The rotor of our four-pole asynchronous motor needs its lamination, 500,000 a year for stacks 100 mm long.

All diameters are about the shaft's axis. The finished rotor is 69.3 mm across; its rim is skimmed after assembly. The shaft, 30.06 mm, is shrunk in and passes up to 60 N m. Aluminium is cast through the stack to form 28 bars of at least 27 mm² each. End rings of 46 to 69 mm join them, so the bars must lie within that band. The melt must not escape at the rim.

The bars are skewed by 10° over the stack: a helical key of 3 mm in the bore turns each sheet a little against the next. Flux density in the gap is 0.75 T; hold the teeth to about 1.7 T.

Stamped M400-50A, 0.5 mm thick, gives 200 sheets a stack from a progressive die. The rim is blanked with 0.2 mm of stock and skimmed to 69.3 mm on the finished rotor, so that it runs true to the journals.

Each slot is a drop: 1.9 mm radius at 32.3 mm from the axis, narrowing to 1 mm radius at 24.5 mm. That is 30 mm² of bar, and it leaves teeth of nearly constant width, 3.4 to 3.5 mm. They carry 0.75 × 7.8 / 3.4 = 1.7 T.

The slots are closed. A bridge of 0.65 mm stands over each one and holds the melt in; skimming leaves 0.45 mm of it.

The bore is 30 mm, for a shrink fit of 0.06 mm. A half-round notch of 1.5 mm radius in it rides on the helical key, so identical sheets make a skewed stack.

The part in CadQuery (millimetres):

```python
"""Rotor sheet, drawn with its rim as skimmed; the die blanks it 69.7 across. The notch in its bore rides on the helical key of the casting mandrel, which gives the skew."""

import math
import cadquery as cq

SHEET_T = 0.5
STATOR_BORE = 70
NOTCH_D = 3
AIR_GAP = 0.35
ROTOR_D = STATOR_BORE - 2 * AIR_GAP
ROTOR_BORE = 30
BARS = 28
BAR_OUTER = (32.3, 1.9)
BAR_INNER = (24.5, 1)


def polar(radius, degrees):
    return radius * math.cos(math.radians(degrees)), radius * math.sin(math.radians(degrees))


def bar_sketch():
    """The section of the cage bar on +X."""
    (far, big), (near, small) = BAR_OUTER, BAR_INNER
    u, v = polar(1, 90 + math.degrees(math.asin((big - small) / (far - near))))
    return (
        cq.Workplane("XY")
        .moveTo(near + small * u, small * v)
        .lineTo(far + big * u, big * v)
        .threePointArc((far + big, 0), (far + big * u, -big * v))
        .lineTo(near + small * u, -small * v)
        .threePointArc((near - small, 0), (near + small * u, small * v))
        .close()
    )


bar = bar_sketch().extrude(SHEET_T).val()
bars = cq.Workplane("XY").polarArray(0, 0, 360, BARS).eachpoint(lambda loc: bar.moved(loc))
notch = cq.Workplane("XY").center(ROTOR_BORE / 2, 0).circle(NOTCH_D / 2).extrude(SHEET_T)

sheet = (
    cq.Workplane("XY")
    .circle(ROTOR_D / 2)
    .circle(ROTOR_BORE / 2)
    .extrude(SHEET_T)
    .cut(notch)
    .cut(bars)
)

result = sheet
```
